- **Job:** the rotary table of a large gear hobbing machine is centred by a roller bearing whose inner ring sits on a 1:12 cone. The further the ring is driven up, the less play is left. This part stops the ring where the play is just gone.
- **Datum:** the ring's upper face, which spans 689 to 743 mm diameter.
- **Above it:** a flat shoulder on the table's hub, nominally 10 mm higher, spanning 690 to 760 mm diameter. The exact gap is only known when the bearing is measured at assembly.
- **Inside it:** the cone, 690.03 mm across at the shoulder. Everything below on the hub is smaller, and the part goes on from there.
- **Outside it:** rollers and the fixed outer ring begin beyond 743 mm and must stay free.
- **Load:** steady clamping by an M660 x 4 nut under the bearing.
- **Surroundings:** oil, a few turns a minute.
- **Number:** 12 a year.

The thickness has to be adjusted to each bearing, so I make a plain flat ring that is ground to size at assembly. On a 1:12 cone, taking 0.12 mm off the thickness lets the inner ring climb 0.12 mm and widens it by 0.01 mm. That is fine enough to take out the last of the play with a surface grinder, but it must be one with room for a 735 mm ring, such as a rotary-table machine.

The nominal gap is 10 mm, but a ring of just that thickness would leave nothing to grind if the gap comes out larger. Where cone and bearing together are 0.1 mm tighter than nominal, the inner ring stops 1.2 mm lower and needs a spacer of 11.2 mm. The ring is therefore turned to 12 mm, which covers 0.17 mm on the diameter, and ground down from there. The first 1 mm of grinding takes that face's chamfer with it, so the edge is broken again with a file before the ring goes in. The 691 mm bore clears the cone by about 0.5 mm all round, so the spacer never wedges on it and only its flat faces carry. At 735 mm outside, it ends 4 mm inside the edge of the bearing's inner ring and cannot touch the rollers. The faces are about 21 mm wide, which spreads the nut's clamping force.

C45 takes that steady pressure without hardening. The blank is a ring laser-cut from plate, because turning this shape from a solid disc would make almost all of it into chips. It is then turned, to 12 mm thick, and one face is ground.

CAD program (build123d, mm):

```python
"""Hub spacer."""

import math
from build123d import *

TIGHT = 0.03
BEARING_SIZES = {  # bore, outside, width, kind, grams
    "6016": (80, 125, 22, "ball", 850), "6210": (50, 90, 20, "ball", 460), "6212": (60, 110, 22, "ball", 780), "32016": (80, 125, 29, "taper roller", 1270),
    "30210": (50, 90, 21.75, "taper roller", 540), "30212": (60, 110, 23.75, "taper roller", 880), "30220": (100, 180, 37, "taper roller", 3650),
    "30205": (25, 52, 16.25, "taper roller", 150), "NN3030": (150, 225, 56, "cylindrical roller", 7500), "51310": (50, 95, 31, "thrust ball", 950),
    "NU208": (40, 80, 18, "cylindrical roller", 380), "NU2307": (35, 80, 31, "cylindrical roller", 720), "NNU49-670K": (670, 900, 230, "double-row cylindrical roller", 410000)}
WIDTH = {size: entry[2] for size, entry in BEARING_SIZES.items()}
WELL_Z = 520
TABLE_BEARING, HUB_TAPER = "NNU49-670K", 12  # centres the table and lets it rise on its oil film; driven up its 1:12 seat until it has no play
HUB_SEAT_D, HUB_BORE_D, HUB_SEAT_Z = *BEARING_SIZES[TABLE_BEARING][:2], WELL_Z - WIDTH[TABLE_BEARING]
HUB_RING_D = 735
HUB_SPACER_T, HUB_SPACER_STOCK = 10, 2  # the nominal gap under the hub's shoulder, and what is left on for grinding to the measured one
ADD = Mode.ADD
HERE = Location()


def each(value):
    return value if isinstance(value, list) else [value]


def outline(points):
    """A sketch through corners (u, v) or (u, v, radius); a negative radius is a chamfer of that size."""
    with BuildSketch(mode=Mode.PRIVATE) as sketch:
        Polygon(*[p[:2] for p in points], align=None)
        for u, v, r in (p for p in points if len(p) == 3 and p[2]):
            (fillet if r > 0 else chamfer)(sketch.vertices().sort_by_distance((u, v, 0))[0], abs(r))
    return sketch.sketch.face()


def turned(points, mode=ADD, places=HERE):
    """A half section (r, z) revolved about each place's z."""
    solid = Solid.revolve(Plane.XZ * outline(points), 360, Axis.Z)
    add([p * solid for p in each(places)], mode=mode)


def stepped(place, start, *steps, inside=0, lead_in=1.5):
    """A shaft or sleeve along the place's z from start, in steps (diameter, up to z), chamfered at both ends."""
    points, z = [], start
    for d, end in steps:
        points, z = points + [(d / 2, z), (d / 2, end)], end
    first, last = points[0][0], points[-1][0]
    turned([(inside / 2, start), (first - lead_in, start), (first, start + lead_in), *points[1:-1], (last, z - lead_in), (last - lead_in, z), (inside / 2, z)], places=place)


HUB_CONE = [((HUB_SEAT_D + TIGHT + (z - HUB_SEAT_Z) / HUB_TAPER) / 2, z) for z in (WELL_Z + HUB_SPACER_T, HUB_SEAT_Z + 6)]

with BuildPart() as spacer:  # ground at assembly to the thickness at which the table's bearing has no play
    stepped(HERE, 0, (HUB_RING_D, HUB_SPACER_T + HUB_SPACER_STOCK), inside=math.ceil(2 * HUB_CONE[0][0]), lead_in=1)

result = spacer.part
```
